Battery and electronics of a radio-controlled robot lie in a hull 424 mm wide, under a lid that two people must be able to take off under a fixed frame. Take the middle of the lid's rear seam as datum, in mm (right,forward): a second lid lies behind the seam, 1 mm from this one, the hull ends 569 ahead, M6 screws on 2 mm spacers stand at (±65,43), (±195,43), (±195,212), (±195,380), (±195,549) and (±65,549), and a foam gasket lies under it. Two seats with round ends, 96 x 32 and 10 high, are welded to the hull at (±152,0), and carry a beam that runs across 8 mm above the spacers. An antenna at (120,272), lamps at (±120,409) and sockets at (-158,209), (-158,254) and (-158,299) need 22.5 mm holes. It stands spray and heat; 40 a year.

The beam leaves 8 mm, so the lid has to be flat there and slide out forward. A 3 mm sheet leaves 5 mm of air under the beam. In aluminium 5052 it weighs about 2.1 kg, where steel would weigh over 6, and that alloy bends without cracking.

The two long edges are folded down at 45 degrees, 17 mm out and 17 mm down. They stiffen the sheet between its screws, and throw water past the hull's edge. Front and rear stay straight, so neither edge catches on the way out.

Half of each welded seat lies in the lid's path. The rear edge therefore has two open half slots, cut 6 mm larger than the seats all round to clear the weld beads. They are open to the rear, so the lid slides away from the seats.

Twelve 6.6 mm holes take the screws. Laser and brake need no tool of their own for this shape.

The part in CadQuery (millimetres):

```python
"""Top cover. x is right, y forward and z up; the middle of the rear seam lies at x = 0, y = -79, and the lid's flat underside at z = 0."""

import math
import cadquery as cq

HULL_HALF = 212
HULL_FRONT = 490
COVER_T = 3
SEAM_Y = -79
SEAM_GAP = 1
STRUT_SEAT = (96, 32)
STRUT_SEAT_X = 152
BEAD_ROOM = 6
TOP_COVER_SCREWS = [(s * x, y) for s in (-1, 1) for x, y in ((65, -36), (195, -36), (195, 133), (195, 301), (195, 470), (65, 470))]
PANEL_HOLE = 22.5
ANTENNA_AT = (120, 193)
FLASHERS = [(s * 120, 330) for s in (-1, 1)]
FRONT_SOCKETS = [(-158, 130), (-158, 175), (-158, 220)]
CLEAR = {3: 3.4, 4: 4.5, 5: 5.5, 6: 6.6, 8: 9, 10: 11, 12: 13, 16: 17.5}


def cover(y0, y1, screw_holes, fittings):
    edge = HULL_HALF + 4
    bend = 5
    skirt = [(edge + 17, COVER_T - 17), (edge, COVER_T), (-edge, COVER_T), (-edge - 17, COVER_T - 17)]
    lip = COVER_T / math.sqrt(2)
    inner = edge - COVER_T * math.tan(math.radians(22.5))
    underside = [(-edge - 17 + lip, COVER_T - 17 - lip), (-inner, 0), (inner, 0), (edge + 17 - lip, COVER_T - 17 - lip)]
    piece = (
        cq.Workplane("XZ", origin=(0, y1, 0))
        .polyline(skirt + underside)
        .close()
        .extrude(y1 - y0)
    )
    piece = piece.edges("|Y").edges(">>Z[-2]").fillet(bend)
    piece = piece.edges("|Y").edges(">Z").fillet(bend + COVER_T)

    piece = piece.faces(">Z").workplane(origin=(0, 0, COVER_T)).pushPoints(screw_holes).hole(CLEAR[6])
    piece = piece.faces(">Z").workplane(origin=(0, 0, COVER_T)).pushPoints(fittings).hole(PANEL_HOLE)

    # For the two strut seats and their welds.
    length, width = (size + 2 * BEAD_ROOM for size in STRUT_SEAT)
    windows = (
        cq.Workplane("XY")
        .pushPoints([(s * STRUT_SEAT_X, SEAM_Y) for s in (-1, 1)])
        .slot2D(length, width)
        .extrude(COVER_T)
    )
    return piece.cut(windows)


def make_top_cover():
    """Over the fuses, the board and the battery. It slides forward from under the strut beam, and lifts off with the tube frame in place."""
    return cover(SEAM_Y + SEAM_GAP / 2, HULL_FRONT, TOP_COVER_SCREWS, [ANTENNA_AT, *FLASHERS, *FRONT_SOCKETS])


result = make_top_cover()
```
